The door of a benchtop oven hangs on two brackets, each held by two M6 × 12 bolts, 28 mm apart on a level line. The bolts pass through the 4 mm bracket and the cabinet's 1.5 mm front sheet. Design what they screw into behind that sheet, where no spanner reaches once the cabinet is closed.

Worst case is the upper bracket with the door open and someone pressing on its edge until the oven tips. With a door of about 12 kg, still to be weighed, that is (12 × 9.81 × 266 + 75 × 547) / 487 = 150 N forward, 20 mm above the bolts. The bracket's heel is 13 mm below them, so the pair is pulled with 150 × 33 / 13 = 380 N.

From the midpoint between the bolts there is room for 29 mm sideways, 22 mm up and down, and 13 mm behind the sheet. The place is dry and warm. Quantity: 2,000 a year, two per oven.

In the 1.5 mm sheet alone an M6 bolt would find one and a half threads. A tapped plate welded behind the sheet gives it six, and cannot turn or drop when the bolt is undone.

The plate is mild steel S235, which welds readily to the cabinet. It is laser cut, then drilled and tapped, and is powder coated with the cabinet while its threads stay bare.

Thickness is 6 mm. The bolts reach 12 − 4 − 1.5 = 6.5 mm past the sheet, so they fill the whole thread and stand out by 0.5 mm.

At 50 × 30 mm the plate spreads the 380 N over a broad patch of thin sheet, where separate nuts would each pull on a spot 10 mm across. The two M6 holes lie 28 mm apart on its long centre line, 11 mm from the ends.

CAD program (CadQuery, mm):

```python
"""Hinge backing."""

import cadquery as cq

HINGE_BOLT_PITCH = 28
HINGE_BOLT, HINGE_BACKING = (6, 12), (50, 30, 6)  # the bolts go into a tapped plate behind the front frame


def row(middle, pitch, count=2):
    return [middle + pitch * (k - (count - 1) / 2) for k in range(count)]


def plate(w, h, t, r=2, holes=(), d=0):
    """A flat blank on z = 0 with round corners, and holes of one size."""
    blank = cq.Workplane("XY").rect(w, h).extrude(t).edges("|Z").fillet(r)
    if holes:
        blank = blank.cut(cq.Workplane("XY").pushPoints(holes).circle(d / 2).extrude(t))
    return blank


result = plate(*HINGE_BACKING, holes=[(x, 0) for x in row(0, HINGE_BOLT_PITCH)], d=HINGE_BOLT[0])
```
